Two of these close the ends of a permanent-magnet rotor, one at each end, and give the balancing machine metal to remove. The rotor turns at up to 3,000 rpm.

Take the end face of the laminated core as datum. The shaft seat there is 44.06 across; at the front end, a 50 mm shaft collar stands 2 mm from the core. Ten magnets lie round the core between radii 46.2 and 50.7, and are 0.6 shorter than it. A band over them reaches radius 51, and the stator's bore is at radius 52. The core has holes out to radius 39.5.

The ring must stay put and must not short-circuit the magnets at their ends. We need 12,000 a year.

A plain steel ring across the magnets' ends would lead their flux straight back into the core. Austenitic 304 stainless doesn't, and it can be blanked from sheet.

The ring is 2 thick, the space left by the collar, and 100 across. It covers most of each magnet's end, so no magnet can creep out, and it stays inside the band.

Blanking alone won't hold a press fit, so the bore is finished on a lathe to 44. That gives 0.06 of interference on the shaft, with a 0.5 chamfer to start it. Adhesive also bonds the ring to the core's end.

Between the core's holes and the magnets there is solid metal behind the ring. A 6 mm spot milled 1 deep with a flat-ended cutter at radius 43 removes 0.22 g, a correction of about 10 g mm. A common drill's point would come through the ring before it had cut as much.

The model, in build123d:

```python
"""Balance ring.

z = 0 is the chamfered face, which goes onto the shaft first: at the front end it meets the collar, at the rear end the core.
"""

import math
from build123d import *

LEAD_IN = 0.5
ROTOR_BORE = 44
RING_D, RING_T = 100, 2


def outline(points, plane=Plane.XY):
    """A polygon; a third number rounds that corner."""
    with BuildSketch(plane) as sketch:
        Polygon(*[p[:2] for p in points], align=None)
        for radius in sorted({p[2] for p in points if len(p) == 3}):
            fillet([v for v in sketch.vertices() if any(p[2:] == (radius,) and math.dist(p[:2], (v.X, v.Y)) < 1e-4 for p in points)], radius)
    return sketch.sketch


def profile(points):
    """Half a section, as (radius, z), to revolve about z."""
    return outline(points, Plane.XZ)


RING_BORE = [(ROTOR_BORE / 2 + LEAD_IN, 0), (ROTOR_BORE / 2, LEAD_IN), (ROTOR_BORE / 2, RING_T)]

with BuildPart() as balance:
    revolve(profile([(RING_D / 2, RING_T), (RING_D / 2, 0), *RING_BORE]), Axis.Z)

result = balance.part
```
